The left end of a drawing machine's beam stands on a truck below the deck, and this part joins them through a deck slot 3.2 mm wide. From the centre of the beam's 20 x 20 mm end face: an M5 screw enters on the axis and a 2 mm spring pin (2.3 to 2.4 free) 7.7 mm behind and below; a belt 6 mm high comes out 5.9 mm behind; the deck is 40 mm below, its slot free from 13 mm ahead to 18 behind; the truck's outer face is flush with the end face, and its underside is 63 mm below, with M3 threads 18 mm inboard, 8.5 behind and 11.5 ahead. A wheel of 12 mm radius, 10 mm thick, on an upright axis 20 mm ahead, runs past the beam's end; the load is 9 N down and 10 N along the beam, for 1,000 machines a year.

Only thin sheet passes a 3.2 mm slot. I use 2 mm S235, laser-cut, folded once at a 2 mm radius and powder coated, with 0.4 mm free outboard and 0.8 mm inboard.

The leg is 25 mm wide, from 10 mm ahead of the axis to 15 behind, so 3 mm remain at each end of the slot's free length. Along the beam, 10 N at 63 mm gives 630 N mm; over 25 x 2² / 6 = 16.7 mm³ that is 38 N/mm², far below yield.

At the foot a shelf 30 mm wide folds inboard under the truck. Its two screw slots, 4 x 3.4 mm, leave an M3 screw 0.5 mm of play each way across, to take up error between beam length and guide spacing. With a beam of 366 mm, flush with the trucks, they take up only a long beam: the leg lies against the truck's outer face and cannot move inboard, so a short beam pulls the trucks together and loads the guides. I therefore ask the beam's designer to cut it 0.4 mm longer, to 366.4 ± 0.2 mm; each leg then stands 0.2 mm off its truck, and 0.4 mm stays free outboard of it in the deck slot. The shortest beam, 366.2 mm, still leaves 0.2 mm in all for wide guide spacing. The truck's threads now lie 18.2 mm inboard of the beam's end, and the slots are centred there.

The head has a 5.5 mm screw hole, a 2.5 mm hole in which the pin springs open, and a window 3.2 x 7 mm for the belt. A notch 2.6 mm deep and 11 high in the front edge lets the wheel pass with 0.6 mm to spare.

The model, in CadQuery:

```python
"""Left upright. The origin lies on the deck's top, 40 mm below the centre of the beam's end face; in the result x points inboard and y to the rear."""

import math

import cadquery as cq

M3_CLEAR = 3.4
M5_CLEAR = 5.5
THICK = 2
DECK_D = 315
ROD_X, ROD_Z = 174, -14
BEAM_FRONT, BEAM_REAR = 53, 265  # ends of the beam centre's travel
BUSH_Y = (DECK_D - BEAM_FRONT - BEAM_REAR) / 2
UPRIGHT_X, UPRIGHT_W = 183.2, 25  # half the beam's 366.4; the leg stands 0.2 off the truck
TRUCK_H = 18
TRUCK_SCREW_X = -9
TRUCK_SCREW_PITCH = 20
SHELF_L, SHELF_W, SHELF_Z, SHELF_PLAY = 25, 30, ROD_Z - TRUCK_H / 2 - THICK, 0.6  # the upright's folded foot
BEAM = 20
BEAM_Z = 40
BEAM_CORNER = 1.5
BEAM_TOP = BEAM_Z + BEAM / 2
WHEEL_NOTCH = (2.6, 11)
BELT_WINDOW, BELT_WINDOW_Y = (3.2, 7), 5.9
BEAM_PIN_AT = 7.7
BEAM_PIN_HOLE = 2.5


def rounded_cutter(y, width, height, radius):
    """A block with rounded corners, as thick as the leg, at the beam's height."""
    return (
        cq.Workplane("YZ", origin=(0, y, BEAM_Z))
        .rect(width, height)
        .extrude(-THICK)
        .edges("|X")
        .fillet(radius)
    )


def upright_leg():
    front, rear, fold = -BEAM / 2, UPRIGHT_W - BEAM / 2, SHELF_Z + 2 * THICK
    toe, heel, shoulder = BUSH_Y - SHELF_W / 2, BUSH_Y + SHELF_W / 2, ROD_Z + TRUCK_H / 2
    leg = (
        cq.Workplane("YZ")
        .polyline([
            (rear, BEAM_TOP), (front, BEAM_TOP), (front, shoulder), (toe, ROD_Z),
            (toe, fold), (heel, fold), (heel, ROD_Z), (rear, shoulder),
        ])
        .close()
        .moveTo(BEAM_PIN_AT, BEAM_Z - BEAM_PIN_AT)
        .circle(BEAM_PIN_HOLE / 2)
        .moveTo(0, BEAM_Z)
        .circle(M5_CLEAR / 2)
        .extrude(-THICK)
        .edges("|X and >Z")
        .fillet(BEAM_CORNER)
    )
    leg = leg.cut(rounded_cutter(BELT_WINDOW_Y, *BELT_WINDOW, 0.4))
    # lets the front wheel reach the beam's end
    return leg.cut(rounded_cutter(-BEAM / 2, 2 * WHEEL_NOTCH[0], WHEEL_NOTCH[1], 1))


def upright_shelf():
    """The foot with its right-angle bend."""
    fold, end = SHELF_Z + 2 * THICK, SHELF_L - THICK
    outer, inner = 2 * THICK * math.sqrt(0.5), THICK * math.sqrt(0.5)
    shelf = (
        cq.Workplane("XZ", origin=(0, BUSH_Y, 0))
        .moveTo(-THICK, fold)
        .threePointArc((THICK - outer, fold - outer), (THICK, SHELF_Z))
        .lineTo(end, SHELF_Z)
        .lineTo(end, SHELF_Z + THICK)
        .lineTo(THICK, SHELF_Z + THICK)
        .threePointArc((THICK - inner, fold - inner), (0, fold))
        .close()
        .extrude(SHELF_W / 2, both=True)
    )
    slots = (
        cq.Workplane("XY", origin=(UPRIGHT_X - ROD_X - TRUCK_SCREW_X, BUSH_Y, SHELF_Z))
        .rarray(1, TRUCK_SCREW_PITCH, 1, 2)
        .slot2D(SHELF_PLAY + M3_CLEAR, M3_CLEAR)
        .extrude(THICK)
    )
    return shelf.cut(slots)


result = upright_leg().union(upright_shelf())
```
